On each side of a race car's steering housing, a tube must carry the outer bush of the sliding rack and act as its end stop. Measured outward from the housing's end face, which has a 28 mm bore, a support 20 mm thick with a 32 mm bore stands from 68 to 88 mm, and the rack's end fitting, a flat face 28 mm wide, must be stopped at 90 mm. The rack is 20 mm round; its bush is 26 mm outside and 20 mm long, with a 4 mm wiper of the same diameter outside it. The stop takes 2.9 kN, the bush 0.9 kN sideways, and road spray reaches the outside. We need 40 a year.

The stop's force runs straight down the tube into the housing, so a simple turned piece of 6061-T6 will do. On the end face, the fitting meets about 150 mm² of metal, which takes 2.9 kN: 19 MPa.

A 13 mm long spigot presses into the housing's bore with 0.05 mm of interference. The body behind it is 34 mm across, so its step passes the stop's force to the housing's face. At 68 mm a second step leads down to a 31.95 mm neck that slides into the support, and the support then keeps the guide from working outward.

The bush's seat is 25 mm deep: 20 for the bush, 4 for the wiper and 1 to spare. The bush thus sits almost wholly inside the support, which takes the side load directly and spares the tube from bending. Elsewhere the bore is 22 mm and clears the rack by 1 mm all round. The seat is bored first, and the spigot is turned with the piece in a collet.

CAD program (FreeCAD, mm):

```python
"""Rack guide."""

import FreeCAD as App
import Part
from FreeCAD import Vector

RACK_TRAVEL = 36
RACK_END_Y = 165
HOUSING = ((-45, -35, -42), (51, 35, 40))  # about the rack's middle
GUIDE_D, GUIDE_BORE, GUIDE_SPIGOT, GUIDE_SPIGOT_L, BUSH_OD, BUSH_L = 34, 22, 28, 13, 26, 20
GUIDE_NECK = 32
MOUNT_T = 20
WIPER_W = 4
CLEVIS_PILOT = 4
GUIDE_END_Y = RACK_END_Y - CLEVIS_PILOT - RACK_TRAVEL


def turned(*profile):
    """Revolves a profile of (radius, z) about z."""
    points = [Vector(r, 0, z) for r, z in profile]
    face = Part.Face(Part.makePolygon(points + points[:1]))
    return Part.makeSolid(face.revolve(Vector(0, 0, 0), Vector(0, 0, 1), 360))


MOUNT_Y = GUIDE_END_Y - 2 - MOUNT_T
GUIDE_L, GUIDE_SHOULDER, BUSH_DEPTH = GUIDE_END_Y - HOUSING[1][1], MOUNT_Y - HOUSING[1][1], BUSH_L + WIPER_W + 1
GUIDE_OUTSIDE = [(GUIDE_SPIGOT / 2 - 0.6, -GUIDE_SPIGOT_L), (GUIDE_SPIGOT / 2 + 0.025, 1.5 - GUIDE_SPIGOT_L), (GUIDE_SPIGOT / 2 + 0.025, 0), (GUIDE_D / 2, 0), (GUIDE_D / 2, GUIDE_SHOULDER),
                 (GUIDE_NECK / 2 - 0.025, GUIDE_SHOULDER), (GUIDE_NECK / 2 - 0.025, GUIDE_L - 0.5), (GUIDE_NECK / 2 - 0.525, GUIDE_L)]
GUIDE_INSIDE = [(BUSH_OD / 2 + 0.5, GUIDE_L), (BUSH_OD / 2, GUIDE_L - 0.5), (BUSH_OD / 2, GUIDE_L - BUSH_DEPTH), (GUIDE_BORE / 2, GUIDE_L - BUSH_DEPTH), (GUIDE_BORE / 2, -GUIDE_SPIGOT_L)]

guide = turned(*GUIDE_OUTSIDE, *GUIDE_INSIDE)

result = guide
Part.show(result)
```
